On one side of a drawing compass, a finger-turned spindle with a right-hand 3 x 0.8 mm thread has to move the leg, and this nut joins the two. It lies in a 6.0 mm cross hole through the 7 mm thick leg, which bears on it only in a 1.75 mm cheek at each face, and it must swivel there through 29 degrees while the spindle passes square through its middle. The thread may have no backlash and should brake the spindle lightly and evenly, running dry for life; forcing the spindle against its stop pulls with about 100 N, and 200,000 are needed a year.

A dry thread and a swivel bearing in one piece suggest acetal, moulded and then tapped.

The barrel is 5.92 mm across, 0.08 mm under its hole, and 7.2 mm long with a slight crown at the front, so it fills both cheeks. A 1 mm slit from behind leaves a 1 mm web at the front and makes two jaws. They are moulded 0.16 mm closer than round and tapped while held apart, so each has the thread's full radius and springs onto the spindle. That takes out backlash and gives the drag.

The spindle pushes each jaw out by 0.08 mm at the thread, which is 2.7 mm from the web. At the rear, 6.2 mm from the web, this grows to 0.18 mm. The barrel is therefore relieved by 0.2 mm per jaw there, so it does not jam in the leg.

Both mouths of the bore flare at 45 degrees to lead the spindle in. At 100 N the thread shears with only about 6 MPa.

The model, in FreeCAD:

```python
"""Blue nut. Right-hand thread."""

import FreeCAD as App
import Part
from FreeCAD import Vector

NUT_D = 6
NUT_L = 7.4
NUT_CROWN = 0.2
NUT_PLAY = 0.08
NUT_SLIT, NUT_WEB, NUT_MOUTH = 1, 1, 2
NUT_PINCH = 0.16  # the free jaws stand so much closer than round; each has the thread's full radius and bears in its middle
JAW_RELIEF = (0.4, 0.08)  # off the barrel's rear end, across and along the slit, so that the spread jaws clear the leg's bore
THREAD_D = 3
PITCH = 0.8


def turned(*profile):
    """Revolves (radius, z) points about z."""
    points = [Vector(0, x, z) for x, z in profile]
    face = Part.Face(Part.makePolygon(points + points[:1]))
    return face.revolve(Vector(0, 0, 0), Vector(0, 0, 1), 360)


bore = THREAD_D

r, h = (NUT_D - NUT_PLAY) / 2, NUT_L / 2
front = Part.Wire(Part.Ellipse(Vector(0, 0, 0), r, r).toShape())
front.Placement = App.Placement(
    Vector(0, NUT_CROWN - h, 0), App.Rotation(Vector(1, 0, 0), 90)
)
rear_x, rear_z = [r - less / 2 for less in JAW_RELIEF]
rear_y = h - NUT_CROWN
rear = Part.Wire(
    Part.Ellipse(
        Vector(0, rear_y, rear_z), Vector(-rear_x, rear_y, 0), Vector(0, rear_y, 0)
    ).toShape()
)
barrel = Part.makeLoft([front, rear], True)

crown_r = (r**2 + NUT_CROWN**2) / (2 * NUT_CROWN)
tip, rim, centre = Vector(0, -h, 0), Vector(r, NUT_CROWN - h, 0), Vector(0, NUT_CROWN - h, 0)
arc = Part.Arc(
    tip,
    Vector(r / 2, crown_r - h - (crown_r**2 - (r / 2) ** 2) ** 0.5, 0),
    rim,
)
crown = Part.Face(
    Part.Wire([
        arc.toShape(),
        Part.LineSegment(rim, centre).toShape(),
        Part.LineSegment(centre, tip).toShape(),
    ])
).revolve(Vector(0, 0, 0), Vector(0, 1, 0), 360)

# hole with a lead-in at each mouth, each half closed in with its jaw
core = (THREAD_D - PITCH) / 2
mouth = [(bore / 2, NUT_MOUTH + bore / 2 - core), (core + 1, NUT_MOUTH + 1), (0, NUT_MOUTH + 1)]
hole = turned(*mouth, *[(x, -z) for x, z in mouth[::-1]])
hole = hole.translated(Vector(NUT_PINCH / 2, 0, 0)).common(
    hole.translated(Vector(-NUT_PINCH / 2, 0, 0))
)

slit = Part.makeBox(
    NUT_SLIT, NUT_L, NUT_L, Vector(-NUT_SLIT / 2, NUT_WEB - h, -NUT_L / 2)
)

result = barrel.fuse(crown).cut(hole).cut(slit)
Part.show(result)
```
